Cold refrigerant vapour (R134a) has to get from the evaporator of a refrigerated cabinet down to its compressor. Design the tube between the two.

Both ends are brazed into sockets 10 deep, bored for 5/16 inch tube (7.94). Take the seat of the lower socket as datum. The upper seat lies 250 straight above it, and both sockets open to the rear. The cabinet's insulation ends 36 behind the seats and its back panel stands at 60. The tube climbs in this gap inside lagging 22 across. An opening through the insulation, 100 wide and 62 high, leaves the upper socket clear for brazing. At standstill in a hot room the pressure can reach about 13 bar. The cabinet shakes slightly in use. 600 a year.

Soft copper brazes well into the sockets and bends without filling. The tube is 7.938 outside with a 0.8 wall; at 13 bar the hoop stress is 1.3 × 3.2 / 0.8, about 5 MPa.

The shape is a flat U with two bends. The riser's centre lies 48 behind the seats: lagging of 22 then fills 37 to 59, just inside the gap of 36 to 60. The bends have a 20 mm centre radius, 2.5 times the diameter, which soft tube takes without flattening much.

That leaves 28 mm straight at each end. Ten go into the socket, and the rest gives the torch and the bender's clamp some room. With both legs equal and in one plane, the tube can go in either way up.

The part in build123d (millimetres):

```python
"""Suction line. The lower socket's seat is at (0, 660, 200); y runs to the rear and z up."""

from build123d import *

LINES = {"suction": (100, 7.938), "liquid": (65, 6.35)}  # x and diameter
LINE_Y, LINE_END, LINE_Z, LINE_R = 708, 660, (200, 450), 20


def pipe(bore, outside, start, end, *lead):
    """Along a refrigerant line: through the lead, back from y = start at the bottom, up, and forward to y = end."""
    with BuildPart() as line:
        with BuildLine():
            path = FilletPolyline(*lead, (0, start, LINE_Z[0]), (0, LINE_Y, LINE_Z[0]), (0, LINE_Y, LINE_Z[1]), (0, end, LINE_Z[1]), radius=LINE_R)
        with BuildSketch(Plane(path @ 0, z_dir=path % 0)):
            Circle(outside / 2)
            if bore:
                Circle(bore / 2, mode=Mode.SUBTRACT)
        sweep()
    return line.part


d = LINES["suction"][1]

result = pipe(d - 1.6, d, LINE_END, LINE_END)
```
